- Holds a pen on a coat pocket: at least 2.5 N of pull on cloth 0.5 to 1 mm thick, at a friction of 0.4.
- Datum: the underside of the button's head, and the pen's axis. Distances run forward.
- It is fixed in the button, on a flat 2.35 mm from the axis and 9.2 mm long, under a tube of 7.5 mm bore and 8.4 mm outside. It leaves through a notch 4.3 mm wide and 2 mm long, directly under the head.
- The free end rests on the barrel, 10 mm across from 19 mm onward, and slides 7 mm along it at each press. A heavy rest force makes the button stiff; about 2 N is acceptable.
- Users pull it 3 mm open.
- Nothing may stand more than 10 mm from the axis.
- The maker's strip bends to an inside radius of 1.5 thicknesses.
- Isopropanol, bare hands.
- 20,000 a year.

Grip on thin cloth and a light rest force pull against each other, so the stiffness settles the design. Strip 0.8 mm thick and 4 mm wide, folded back at the heel, gives an estimated 4 N/mm. Set 0.49 mm past the barrel, it rests with 2.0 N. On 0.5 mm cloth it should hold 0.99 × 4 × 0.4 × 2 = 3.2 N, still to be tried. The second heel bend sets this. At 88° the toe would reach only 0.04 mm past the barrel and the clip would hold 0.54 × 4 × 0.4 × 2 = 1.7 N, which is 0.8 N short, so the bend is formed 1.1° tighter, to 89.1°, before the strip is hardened. The program draws the clip in this free shape.

Pulled 3 mm open, the toe carries 14 N, and the heel sees 14 × 25.2 / 0.427 = 826 MPa in its straight leg, and a fifth more, some 990 MPa, on the inside of its tight bends. That calls for 420 stainless, stamped and formed soft, then hardened.

A 7 mm tongue lies on the flat. Two bends of 1.2 mm inside radius, the tightest allowed, bring the strip out and forward. The leaf bows on an 80 mm radius, tops out 8.1 mm from the axis, and narrows toward the toe. On the barrel, the toe touches at 25.6 mm on a rounded bend, then rises at 25° to a mouth of 1.9 mm that leads the cloth in. Its corners are rounded 1 mm.

The part in CadQuery (millimetres):

```python
"""Clip, drawn as it is formed: the barrel holds its toe 0.49 mm further out.

Z = 0 is the underside of the button's head. Z runs rearward, so distances forward are negative.
"""

import math

import cadquery as cq

LENGTH = 145
PEN_D = 10
CLIP_T, CLIP_W = 0.8, 4
CLIP_BEND = 1.2  # the strip takes no sharper heel
CLIP_HEEL = CLIP_BEND + CLIP_T
CLIP_PRELOAD = 1.1  # degrees that the leaf is bent past where the barrel holds its toe
CLIP_RISE, BOW_R, BOW_ANGLE, CLIP_LEG, CLIP_FLAT = 2, 80, 15, 1.7, 1
TOE_R, TOE_ANGLE, TOE_L, TOE_W, TOE_CORNER = 3, 38, 3.7, 2.2, 1
TONGUE_L, TONGUE_Y = 7, 2.35
CLIP_PATH = [(TONGUE_L, 90, CLIP_BEND), (CLIP_LEG, 90 - CLIP_RISE + CLIP_PRELOAD, CLIP_BEND),
             (CLIP_FLAT, BOW_ANGLE, BOW_R), (CLIP_FLAT, -TOE_ANGLE, TOE_R)]
TAPER_FROM, TAPER_TO = 12, 28


def beside(z, y, way, distance):
    """The point at a distance to the left of a heading."""
    return z - distance * math.sin(way), y + distance * math.cos(way)


# centre line of the strip: its ends, and the start, middle and end of each bend
z, y, way = -TONGUE_L - CLIP_HEEL, TONGUE_Y + CLIP_T / 2, 0
spine = [(z, y, way)]
for flat, angle, radius in CLIP_PATH:
    z, y = z + flat * math.cos(way), y + flat * math.sin(way)
    reach = math.copysign(radius + CLIP_T / 2, angle)
    centre = beside(z, y, way, reach)
    turn = math.radians(angle)
    for heading in (way, way + turn / 2, way + turn):
        z, y = beside(*centre, heading, -reach)
        spine.append((z, y, heading))
    way += turn
spine.append((z + TOE_L * math.cos(way), y + TOE_L * math.sin(way), way))

left = [beside(*station, CLIP_T / 2) for station in spine]
right = [beside(*station, -CLIP_T / 2) for station in spine]

strip = cq.Workplane("ZY", origin=(CLIP_W / 2, 0, 0)).moveTo(*right[0])
for side in (left, right[::-1]):
    strip = strip.lineTo(*side[0])
    for i in range(1, len(side) - 1, 3):
        strip = strip.lineTo(*side[i]).threePointArc(side[i + 1], side[i + 2])
    strip = strip.lineTo(*side[-1])
clip = strip.close().extrude(CLIP_W)

# the leaf narrows toward the toe
taper = (
    cq.Workplane("XZ", origin=(0, PEN_D, 0))
    .polyline([(CLIP_W / 2, -TAPER_FROM), (TOE_W / 2, -TAPER_TO), (TOE_W / 2, -LENGTH),
               (CLIP_W, -LENGTH), (CLIP_W, -TAPER_FROM)])
    .close()
    .extrude(2 * PEN_D)
)
clip = clip.cut(taper).cut(taper.mirror("YZ"))

# corners of the toe
clip = clip.faces("<Z").edges("not |X").fillet(TOE_CORNER)

result = clip
```
